- Holds two 180 A supply bars in the wall of an earthed case and shields their clamps; 50,000 a year.
- Datum: outer face of the wall, x outward, z from the mounting plane, y from the middle; mm.
- Bars: 14 × 4, at y ±10.5, z 8 to 12 in the wall, put in from outside after this part is made. Their height is set by a board inside and varies by a few tenths.
- Wall: opening 39.1 × 7.9 at z 10; M3 threads at y ±25.2, z 18.5; a 2 thick sponge seal, 45.4 wide, to be pressed to 1.35.
- Clamp cages: 18.4 wide, x 9.5 to 23.5, z 4.5 to 32, free to slide on the bars. Each has a window 14.6 wide for the cable and, in its roof at x 16.5, an M10 screw whose top rises to z 39.2. The bars step down by 1.5 between x 3.35 and 9.35; heads 18.4 wide, from x 23.8, keep the cages on. The bars end at x 27.8.
- A rubber boot closes over everything. Its mouth is 58.4 × 31, centred at z 18.6, with an inner groove 2 wide from x 5.6, 1.2 deep.
- Rain, and a 500 V test.

Since the boot seals on this part, its outline follows the boot: a collar of 59.6 × 32.2 mm, 0.6 mm larger all round than the mouth, with a lip 1.2 mm high and 2.4 mm wide that the 2 mm groove pinches.

The bars' height comes from the board, so the two screw holes are upright slots, 4.2 × 3.2 mm, and the part floats until it is tightened. Two stops, 1.35 mm high, set the seal's squeeze.

A spigot runs 12 mm inside the wall. Its slots give the bars 0.05 mm at the front and widen inwards, so that epoxy poured from the inner end fills them and shuts out water.

A shelf and two side walls shield the cages, and a 2.4 mm barrier between the poles runs on to x 31, past the bars' ends. Ribs stop the cages 0.3 mm behind their place, so the screws rise clear of the collar.

It is moulded in PBT-GF30 V0 along the bars, with no slides.

CAD program (FreeCAD, mm):

```python
"""Input insulator."""

import math

import FreeCAD as App
import Part
from FreeCAD import Vector

BOARD_TOP = 12
FOAM_FITTED = 1.35
PLASTIC = 2
MOULD_DRAFT = 0.5
ROOT_R = 0.5
BACK = FOAM_FITTED + PLASTIC
SPIGOT_L = 12
IN_POLE = 10.5
IN_Z = 20.5
IN_LIP_X = 5.4
IN_LIP_W = 2.4
IN_LIP = 1.2
COLLAR = dict(width=59.6, height=32.2, z=18.6, above=4, below=8)
BUS_T = 4
IN_BAR_W = 14
JOGGLE = (6, 1.5)
BOND = 0.05
IN_BAR_Z, IN_SEAT_Z = BOARD_TOP - BUS_T, BOARD_TOP - JOGGLE[1]
IN_SCREW_X = 16.5
IN_ENTRY = (14.6, 13.2)
IN_CAGE = dict(xs=(-7, 7), floor=IN_SEAT_Z - BUS_T, sole=2)
IN_SPIGOT = (37.6, 6.4)
IN_SPIGOT_Z = IN_BAR_Z + BUS_T / 2
IN_WALL_Y = 25.2
IN_WALL_Z = 18.5
IN_SEAL_W = 45.4
IN_BARRIER_END, IN_BARRIER_T = 31, 2.4
IN_CAGE_PLAY, IN_STOP_T = 0.3, 1.6
STRETCH = 0.6


def section(x, inset, width, height, z, above=0, below=0, y=0):
    """An upright oblong about height z, with the radii of its corners above and below."""
    above, below = max(above - inset, 0), max(below - inset, 0)
    corners = []
    for side, up, r in ((1, -1, below), (1, 1, above), (-1, 1, above), (-1, -1, below)):
        centre = Vector(x, y + side * (width / 2 - inset - r), z + up * (height / 2 - inset - r))
        across, along = Vector(0, side * r, 0), Vector(0, 0, up * r)
        middle = centre + (across + along) * math.sqrt(0.5)
        if side == up:
            corners.append((r, centre + across, middle, centre + along))
        else:
            corners.append((r, centre + along, middle, centre + across))
    edges = []
    for i, (r, start, middle, end) in enumerate(corners):
        edges.append(Part.LineSegment(corners[i - 1][3], start).toShape())
        if r > 0:
            edges.append(Part.Arc(start, middle, end).toShape())
    return Part.Wire(edges)


def drafted(x, length, inset=0, draft=MOULD_DRAFT, **oblong):
    """A block that starts from an oblong at x and narrows along its length."""
    narrowing = abs(length) * math.tan(math.radians(draft))
    ends = [section(x, inset, **oblong), section(x + length, inset + narrowing, **oblong)]
    return Part.makeLoft(ends, True, True)


def roots(insulator, pole):
    """The edges at which an insulator's walls stand on its flange, round each pole."""
    edges = []
    for face in insulator.Faces:
        centre = face.CenterOfMass
        if abs(centre.x - BACK) < 0.01 and abs(abs(centre.y) - pole) < 1:
            edges += face.Edges
    return edges


shelf, top = IN_CAGE["floor"] - IN_CAGE["sole"], COLLAR["z"] + COLLAR["height"] / 2 - STRETCH

# collar
collar = drafted(IN_LIP_X, FOAM_FITTED - IN_LIP_X, **COLLAR)

# the lip that the boot's groove pinches
lip = drafted(IN_LIP_X, IN_LIP_W, inset=-IN_LIP, **COLLAR)
rim = [e for e in lip.Edges if e.BoundBox.XMin > IN_LIP_X + IN_LIP_W - 0.01]
lip = lip.makeChamfer(0.5, rim)
recess = drafted(IN_LIP_X + IN_LIP_W, BACK - IN_LIP_X - IN_LIP_W, inset=1.4, draft=1, **COLLAR)

# a shelf and two walls shield the cages
shield_l = IN_SCREW_X + IN_CAGE["xs"][1] - BACK
wall_h = top - shelf + 1.4
walls = [
    drafted(BACK, shield_l, width=IN_BARRIER_T, height=wall_h, y=y, z=shelf - 1.4 + wall_h / 2)
    for y in (-2 * IN_POLE, 2 * IN_POLE)
]
shield = drafted(BACK, shield_l, width=4 * IN_POLE + IN_BARRIER_T, height=1.4, z=shelf - 0.7)

# the barrier between the poles stands over the cages, and runs on past the bars' heads
barrier_h = top - shelf + 0.8
barrier = drafted(
    BACK, IN_BARRIER_END - BACK, width=IN_BARRIER_T, height=barrier_h, z=top - barrier_h / 2
)

# ribs beside the windows stop the cages, so that their screws rise clear of the collar
rib_w = IN_POLE - IN_ENTRY[0] / 2
rib_y = 2 * IN_POLE - rib_w / 2
rib_l = IN_SCREW_X + IN_CAGE["xs"][0] - IN_CAGE_PLAY - BACK
ribs = [
    drafted(BACK, rib_l, width=width, height=IN_STOP_T, y=y, z=IN_Z)
    for y, width in ((0, 2 * rib_w), (-rib_y, rib_w), (rib_y, rib_w))
]

insulator = collar.fuse(lip).cut(recess)
insulator = insulator.multiFuse([shield, *walls, barrier, *ribs]).removeSplitter()
insulator = insulator.makeFillet(ROOT_R, roots(insulator, IN_POLE))

# spigot through the wall
spigot = drafted(
    FOAM_FITTED,
    -SPIGOT_L - FOAM_FITTED,
    width=IN_SPIGOT[0],
    height=IN_SPIGOT[1],
    z=IN_SPIGOT_Z,
    above=1,
    below=1,
)

# two stops bear on the wall when the seal is squeezed
screws = [(-IN_WALL_Y, IN_WALL_Z), (IN_WALL_Y, IN_WALL_Z)]
stops = [
    drafted(
        FOAM_FITTED,
        -FOAM_FITTED,
        width=2 * IN_WALL_Y - IN_SEAL_W - 0.2,
        height=24,
        y=y,
        z=z,
        above=1,
        below=1,
    )
    for y, z in screws
]

# on its screws it floats to the height of the busbars
floats = []
float_r, float_z = 3.2 / 2, (4.2 - 3.2) / 2
for y, z in screws:
    left, right = y - float_r, y + float_r
    low, high = z - float_z, z + float_z
    outline = [
        Part.Arc(Vector(0, right, high), Vector(0, y, high + float_r), Vector(0, left, high)),
        Part.LineSegment(Vector(0, left, high), Vector(0, left, low)),
        Part.Arc(Vector(0, left, low), Vector(0, y, low - float_r), Vector(0, right, low)),
        Part.LineSegment(Vector(0, right, low), Vector(0, right, high)),
    ]
    face = Part.Face(Part.Wire([curve.toShape() for curve in outline]))
    floats.append(face.extrude(Vector(BACK, 0, 0)))

bars = [(-IN_POLE, IN_SPIGOT_Z), (IN_POLE, IN_SPIGOT_Z)]
slot_w, slot_h = IN_BAR_W + 2 * BOND, BUS_T + 2 * BOND
slots = [
    Part.makeBox(PLASTIC, slot_w, slot_h, Vector(FOAM_FITTED, y - slot_w / 2, z - slot_h / 2))
    for y, z in bars
]

# the bars go in dry; then epoxy runs in from the spigot's end, where their slots are widest
depth = SPIGOT_L + FOAM_FITTED
flare = depth * math.tan(math.radians(MOULD_DRAFT))
wide_slots = [
    drafted(-SPIGOT_L, depth, width=slot_w + 2 * flare, height=slot_h + 2 * flare, y=y, z=z)
    for y, z in bars
]
pocket = drafted(
    -SPIGOT_L,
    depth,
    width=2 * IN_POLE - IN_BAR_W - 3.4 + 2 * flare,
    height=slot_h + 2 * flare,
    z=IN_SPIGOT_Z,
    above=0.5 + flare,
    below=0.5 + flare,
)

result = insulator.multiFuse([spigot, *stops]).removeSplitter()
for hole in [*floats, *slots, *wide_slots, pocket]:
    result = result.cut(hole)
Part.show(result)
```
